One eye of each of our arm's two linear actuators sits in a forked bracket. I want one pin for both places.

From the eye's centre: the eye is 16 mm wide with an 8 mm bore. The fork's slot is 16.4 mm wide and the fork is 24 mm over its outer faces, so each ear is 3.8 mm thick. Its holes are reamed to 8 mm. Outside each ear there is room for 5 mm of fastening.

The stronger actuator pushes and pulls with 1,300 N, and with 1,560 N when it jams. The eye turns slowly on the pin through less than a full turn. The pin must come out with hand tools when an actuator is changed. The robot works indoors. Yearly need: 20.

At 1,560 N, each ear takes 780 N. The pin bends between the middle of the ear and the spread load of the eye, an arm of about 6 mm, so the moment is some 4,800 N mm. A full 8 mm pin with an M4 bore has a section modulus of about 46 mm3, which gives 103 MPa. That is roughly half the yield of stainless 303, so I need no hardened steel and no plating.

The pin is exactly as long as the fork is wide, 24 mm. A screw and a 12 mm washer at each end then bear on pin and ear, hold it in, and stay within the 5 mm. Hex keys are enough to take it out.

Two blind threads of 9 mm would leave only 6 mm between them, so it is tapped right through. After facing and tapping it is ground to 7.96 mm, which slides in the reamed holes. Both ends have a 0.4 mm chamfer.

CAD program (FreeCAD, mm):

```python
"""Clevis pin."""

import FreeCAD as App
import Part
from FreeCAD import Vector

PIVOT = 8  # every pivot is reamed to 8 H7
PIN = PIVOT - 0.04
LEAD_IN = 0.4
CLEVIS_W = 24

length = CLEVIS_W
diameter = PIN
thread = 4  # M4, tapped through

shaft = Part.makeCylinder(diameter / 2, length, Vector(0, 0, -length / 2))
end_rims = [e for e in shaft.Edges if isinstance(e.Curve, Part.Circle)]
shaft = shaft.makeChamfer(LEAD_IN, end_rims)
hole = Part.makeCylinder(thread / 2, length + 2, Vector(0, 0, -length / 2 - 1))

result = shaft.cut(hole)
Part.show(result)
```
